The sliding door of a bus hangs from a carriage under the ceiling. At each side of the doorway something must hang from that carriage to floor level and hold the roller that guides the door's foot.

x is from the doorway's middle, y from the bus's centre plane, heights from the road, door shut:
- Head: under an 8 mm plate at x = 739, y = 698, height 2,275.
- Foot: on an 8 mm plate at x = 675, y = 850, height 454.
- The whole part moves 75 mm outward with the carriage.
- A frame hoop fills x = 695 to 745. Its inner face is at y = 921 at foot height and at 900 at height 1,750, and leans in to 814 at head height.
- An actuator holds the foot in y. Its 16 mm steel rod, in a 16.1 mm guide, is fixed to the foot's arm; moved out, it stands 115 mm out of the guide, with 55 mm left inside.
- In x, roller drag is up to 10 N, toward the hoop as the door opens. It acts 148 mm beyond the rod's end. The foot's plate reaches x = 693, so the foot must give less than 2 mm.
- Two per bus, 200 a year.

Head and foot are 165 mm apart in plan. A straight bar between them would clear the hoop too, but at 1,450 mm it would stand about 80 mm further into the cabin. So the bar keeps near the wall below, beside the hoop, and passes inside the hoop above, with a crank between.

It is one piece of 30 × 3 mm tube in 6061-T6, which is light on the carriage and can be welded to its end plates. From the foot it rises straight to 1,450 mm at x = 675, so its side is at 690, 5 mm clear of the hoop. It leans over by about 15° up to 2,050 mm, then runs straight to the head. Moved out 75 mm, its top reaches y = 788 and still clears the hoop.

Both bends lie in one plane and have a 150 mm radius, five diameters, so the tube keeps its shape. With 10 N at the foot the bar alone would give about 12 mm, at only 12 MPa. Moved out, that would press the foot's plate on the hoop, 2 mm away, so the bar can't hold the foot in x by itself. The actuator's rod must do it: even if it reached the 115 + 148 = 263 mm to the roller, it would bend by only 10 × 263³ / (3 × 206,000 × 3,217) = 0.09 mm, and its 0.1 mm of play over 55 mm of guide lets the foot move by about 0.3 mm. The actuator must therefore allow 10 N of side load at full stroke, acting 263 mm from its guide, or 2.6 N m.

CAD program (CadQuery, mm):

```python
"""Drop bar. The origin is on the road, straight below the foot, and the head lies toward -y. In the bus the part is turned 23 degrees about z, one way or the other by side."""

import math
import cadquery as cq

CEILING = 2330
GUIDE_H = 30
RAIL_SHIM = 1
CARRIAGE = (100, 16)
CARRIAGE_Z = CEILING - RAIL_SHIM - GUIDE_H - CARRIAGE[1]
DROP_Z = 454
DROP_REACH = 165
TOP_Z = CARRIAGE_Z - 8
UPPER_BEND_Z = 2050
LOWER_BEND_Z = 1450
BEND_RADIUS = 150
DIAMETER, WALL = 30, 3

# Both bends turn by the same angle; each arc begins and ends this far from its corner.
angle = math.atan2(DROP_REACH, UPPER_BEND_Z - LOWER_BEND_Z)
setback = BEND_RADIUS * math.tan(angle / 2)
dy, dz = setback * math.sin(angle), setback * math.cos(angle)

path = (
    cq.Workplane("YZ")
    .moveTo(-DROP_REACH, TOP_Z)
    .lineTo(-DROP_REACH, UPPER_BEND_Z + setback)
    .tangentArcPoint((-DROP_REACH + dy, UPPER_BEND_Z - dz), relative=False)
    .lineTo(-dy, LOWER_BEND_Z + dz)
    .tangentArcPoint((0, LOWER_BEND_Z - setback), relative=False)
    .lineTo(0, DROP_Z)
)

result = (
    cq.Workplane("XY", origin=(0, -DROP_REACH, TOP_Z))
    .circle(DIAMETER / 2)
    .circle(DIAMETER / 2 - WALL)
    .sweep(path)
)
```
